A rotating brush picks up clippings and throws them forward, up and back into a hopper. Design the sheet that guides them over the top; 300 a year.

Datum: the brush axis; x forward, z up. The brush is 386 mm across and 800 long. Four pads at y ±300, two of them 8 mm and two 325 mm up the slope, offer seats in a plane 203.9 mm from the axis that rises rearward at 48°. Distances up the slope count from the point of that plane nearest the axis. Side plates stand with inner faces at y ±442. From about 100 mm up the slope a belt drive on the left needs y 417 to 436 for itself.

The hopper's mouth is plumb at x −255 and tips away rearward; a tube of its roof hangs at z 494.

A rubber flap hangs from the front lower edge on four M5 screws, at y ±130 and ±390. A plug holder with two M5 screws, one 30 mm up the slope from the other, sits on the slope, its middle 71 mm up and at y −97. Wet grass and the odd stone.

Clippings keep moving if the wall follows the brush. So the front is bent about the brush axis: 202.4 mm inside radius, about 9 mm off the tines, wrapping 67° down to below the axis. A 30 mm straight lip follows for the flap's screws. Behind the wrap the sheet runs straight up the slope under the four pads, then turns level through an 80 mm radius, so that the stream isn't stopped by a corner.

It ends at x −241, z 482: 14 mm short of the hopper's mouth and 12 mm under its roof tube, so the hopper can tip freely.

Round the brush it is 884 mm wide and meets the side plates. From 60 mm up the slope it narrows to 830 mm, which leaves the belt its lane.

It is one laser-cut blank of 1.5 mm DC01. The two large radii are formed in small steps on the press brake, so no special tool is needed.

The model, in CadQuery:

```python
"""Hood. Wraps the brush at full width, then narrows to the chute.

Drawn in the mower's frame, x from the drive axle and z from the turf: the brush axis lies at x -515, z 229.
s runs up the slope and n square to it, both from the brush axis.
"""

from math import cos, radians, sin, tan
import cadquery as cq

T15 = 1.52
MID = 25.4
CLEAR = {3: 3.4, 4: 4.5, 5: 5.5, 6: 6.6, 8: 9, 10: 11, 12: 13}
SIDES = (-1, 1)  # right, left
BRUSH_X = -515
BRUSH_Z = 229
SLOPE_ANGLE = 48
FRAME_N = 229.3
FRAME_UNDER = FRAME_N - MID / 2
PACKER = 12.7
HOOD_N, HOOD_HALF, HOOD_WRAP, HOOD_LIP = FRAME_UNDER - PACKER, 415, 67, 30
HOOD_TOP, HOOD_KNEE, HOOD_TAIL = 711, 80, -756
FLAP_SCREWS = (-390, -130, 130, 390)
SIDE_Y = 442
HOLDER_AT = (71, -97)
HOLDER_SCREWS = [(x, 0) for x in (-15, 15)]
SLOPE = cq.Location((BRUSH_X, 0, BRUSH_Z), (0, 1, 0), SLOPE_ANGLE)  # x = -s, z = n
STEP = 60  # s where the hood narrows


def spot(frame, x=0, y=0, z=0):
    """A point of a frame, in the frame's parent."""
    return (frame * cq.Location((x, y, z))).toTuple()[0]


def slope(s, n):
    """x and z of a point of the brush head."""
    x, _, z = spot(SLOPE, -s, 0, n)
    return x, z


LIP = cq.Location((0, 0, 0), (0, 1, 0), HOOD_WRAP) * cq.Location((0, 0, HOOD_N))  # the hood's lower lip in the slope frame: x down it, z outward
HOLDER_SEAT = SLOPE * cq.Location((-HOLDER_AT[0], HOLDER_AT[1], HOOD_N))


def bend(center, radius, start, end):
    """Start, middle and end (x, z) of a bend, its angles taken from z toward x."""
    angles = [radians(a) for a in (start, (start + end) / 2, end)]
    return [(center[0] + radius * sin(a), center[1] + radius * cos(a)) for a in angles]


def hood_line(n):
    """Points (x, z) of the hood at n from the brush axis: lip, wrap, knee, tail."""
    lip = spot(SLOPE * LIP, HOOD_LIP, 0, n - HOOD_N)
    wrap = bend((BRUSH_X, BRUSH_Z), n, SLOPE_ANGLE + HOOD_WRAP, SLOPE_ANGLE)
    corner = (HOOD_TOP - slope(0, HOOD_N)[1]) / sin(radians(SLOPE_ANGLE))
    center = slope(corner - HOOD_KNEE * tan(radians(SLOPE_ANGLE / 2)), HOOD_N - HOOD_KNEE)
    knee = bend(center, HOOD_KNEE + n - HOOD_N, SLOPE_ANGLE, 0)
    return (lip[0], lip[2]), wrap, knee, (HOOD_TAIL, HOOD_TOP + n - HOOD_N)


def holes(d, frame, points, depth):
    """Holes that reach depth to either side of each point of a frame."""
    return cq.Workplane(cq.Plane(frame)).pushPoints(points).circle(d / 2).extrude(depth, both=True)


lip, wrap, knee, tail = hood_line(HOOD_N)
lip_in, wrap_in, knee_in, tail_in = hood_line(HOOD_N - T15)

# the folded sheet at full width
hood = (
    cq.Workplane("XZ")
    .moveTo(*lip)
    .lineTo(*wrap[0])
    .threePointArc(wrap[1], wrap[2])
    .lineTo(*knee[0])
    .threePointArc(knee[1], knee[2])
    .lineTo(*tail)
    .lineTo(*tail_in)
    .lineTo(*knee_in[2])
    .threePointArc(knee_in[1], knee_in[0])
    .lineTo(*wrap_in[2])
    .threePointArc(wrap_in[1], wrap_in[0])
    .lineTo(*lip_in)
    .close()
    .extrude(SIDE_Y, both=True)
)

# narrowed to the chute above the step
beside_chute = (
    cq.Workplane(cq.Plane(SLOPE))
    .pushPoints([(-STEP - 300, side * (HOOD_HALF + 50)) for side in SIDES])
    .rect(600, 100)
    .extrude(300, both=True)
)

result = (
    hood.cut(beside_chute)
    .cut(holes(CLEAR[5], SLOPE * LIP, [(HOOD_LIP / 2 + 3, y) for y in FLAP_SCREWS], 4))
    .cut(holes(CLEAR[5], HOLDER_SEAT, HOLDER_SCREWS, 4))
)
```
